The delivery robot's battery rides on a floor hatch and mustn't slide when the robot brakes or hits a kerb. The part between pack and hatch is yours, 20 a year.

From the hatch's centre, x fore and aft: the hatch is 228 x 230 mm and 3 mm thick. The pack is 200 mm long in x, 140 mm wide and 72 mm high, weighs 3.8 kg, and stands on pads 4.5 mm thick when squeezed. Four M4 studs rise from the hatch at x = ±55, y = ±85, each with a foot 5.5 mm in diameter and 1 mm high. Two straps hold the pack down; their flat feet reach out to y = ±93 and are clamped on the studs. Everything must pass a 209 x 190 mm opening.

A sponge seal pushes on the hatch's rim with 250 N a metre. Screws hold the hatch along y = ±107 only, so its fore and aft edges need stiffening.

The straps hold the pack down, so what remains is to stop it fore and aft. A channel of 1.5 mm 5052, cut and bent twice, does that. Its flanges stand 201 mm apart inside, which leaves the pack 0.5 mm at each end. They are 30 mm high; the pack starts 6 mm up, so 24 mm of flange meets it.

The flanges run across the robot, just inside the hatch's unscrewed edges. Bonded to the hatch, the channel stiffens those edges against the seal. Bonding also adds no holes through the hatch.

Outside it measures 204 x 186 mm, so it passes the opening with 2.5 and 2 mm a side, and it backs the strap feet to their ends. Four 6.5 mm holes clear the studs' feet. As these are lower than the sheet is thick, the straps lie flat.

The part in CadQuery (millimetres):

```python
"""Battery tray, a quarter turn from the hatch's axes: here x runs across the robot and y fore and aft, and z = 0 is the hatch's upper face. STUDS keeps the hatch's own x and y."""

import cadquery as cq

BATTERY = (200, 140, 72)
STRAP_X = 55
STRAP_T = 1.5
STRAP_FOOT = 93
STUD_Y = 85
STUD_FLANGE = (5.5, 1)
BATTERY_PLAY, BATTERY_STOP_H = 0.5, 30


def channel(x0, x1, half, height, t):
    """A U of sheet, its web on z = 0 and its flanges up; the inner bend radius is one thickness."""
    inside = (
        cq.Workplane("XY", origin=(x0, 0, t))
        .box(x1 - x0, 2 * (half - t), height - t, centered=(False, True, False))
        .edges("|X and <Z")
        .fillet(t)
    )
    return (
        cq.Workplane("XY", origin=(x0, 0, 0))
        .box(x1 - x0, 2 * half, height, centered=(False, True, False))
        .edges("|X and <Z")
        .fillet(2 * t)
        .cut(inside)
    )


def holes(places, diameter, depth):
    return cq.Workplane("XY").pushPoints(places).circle(diameter / 2).extrude(depth)


STUDS = [(x, y) for x in (-STRAP_X, STRAP_X) for y in (-STUD_Y, STUD_Y)]  # welded on, so that nothing pierces the hatch inside its seal


def make_battery_tray():  # bonded to the hatch; its flanges stop the pack fore and aft, and keep the hatch's unscrewed edges flat
    sheet = channel(-STRAP_FOOT, STRAP_FOOT, BATTERY[0] / 2 + BATTERY_PLAY + STRAP_T, BATTERY_STOP_H, STRAP_T)
    return sheet.cut(holes([(y, x) for x, y in STUDS], STUD_FLANGE[0] + 1, STRAP_T))


result = make_battery_tray()
```
